In a pipette's plunger, this part joins the thumb button to a 4 mm steel push rod, knurled at its top, and carries up to 35 N down it. Measured from the rod's top end, the button's ceiling is at +21 mm, with a 15.8 mm bore and a 0.35 mm snap bead 4.5 mm below the ceiling; an acetal guide surrounds the part from −17.5 to +4.5 mm, its bore widening from 11.0 to 11.4 mm. The plunger travels 8.5 mm down into that guide, which leaves room to 8 mm below the rod's top at rest. Production is 20,000 a year.

The part slides in its guide at every dose, so it is moulded in acetal, along its axis to keep any parting line off the shank. The shank tapers from 11 mm under the head to 10.7 mm, at the same draft as the guide's bore. The gap therefore stays even along the overlap, at about 0.25 to 0.33 mm a side.

The rod enters a blind hole 7 mm deep and 3.92 mm wide, a 0.08 mm press that holds on the knurl. Thumb force goes through the hole's 1.7 mm floor, not the press fit: 35 / (π × 4 × 1.7) = 1.6 MPa in shear.

Above that floor the stem is hollow, which keeps the walls near 1.7 mm. The 15.8 mm head is 4.5 mm high, with its lower edge bevelled for the button's bead.

The model, in build123d:

```python
"""Stem, upright with its lower end on z = 0; the push rod's top end is at z = 7."""

import math
from build123d import *

DRAFT = 0.55  # degrees, on the long faces that a core or a mould half slides along
SLOPE = math.tan(math.radians(DRAFT))
STEM_D = 11
STEM_L, STEM_WALL, STEM_HUB_D, STEM_HUB_H, STEM_GRIP = 28, 1.7, 8, 4, 7
STEM_HEAD_D, STEM_HEAD_H, BEAD, BEAD_RISE = 15.8, 4.5, 0.35, 0.4  # BEAD and BEAD_RISE size the bevel under the head, which matches the upper flank of the button's bead
ROD_D = 4
PRESS = 0.08
FOOT = (Align.CENTER, Align.CENTER, Align.MIN)


def half_section(*points, plane=Plane.XZ):
    """A section on an upright plane through (across, z) points; a third number rounds that corner."""
    with BuildSketch(plane) as section:
        Polygon(*[point[:2] for point in points], align=None)
        for x, z, radius in (point for point in points if len(point) == 3):
            fillet(section.vertices().sort_by_distance((x, z, 0))[0], radius)
    return section.sketch


neck, head, r = STEM_L - STEM_HEAD_H, STEM_HEAD_D / 2, STEM_D / 2
low_r, floor = r - (neck - STEM_GRIP) * SLOPE, STEM_GRIP + STEM_WALL
with BuildPart() as stem:
    revolve(half_section(
        (0, 0), (STEM_HUB_D / 2 - 0.05, 0), (STEM_HUB_D / 2, STEM_HUB_H), (low_r, STEM_GRIP), (r, neck, 0.5), (head - BEAD, neck),
        (head, neck + BEAD_RISE), (head - STEM_HEAD_H * SLOPE, STEM_L, 0.6), (head - STEM_WALL + 0.1, STEM_L), (head - STEM_WALL, neck + STEM_WALL, 0.6),
        (r - STEM_WALL, neck + STEM_WALL), (low_r - STEM_WALL, floor, 0.8), (0, floor)), Axis.Z)
    Cylinder((ROD_D - PRESS) / 2, STEM_GRIP, align=FOOT, mode=Mode.SUBTRACT)

result = stem.part
```
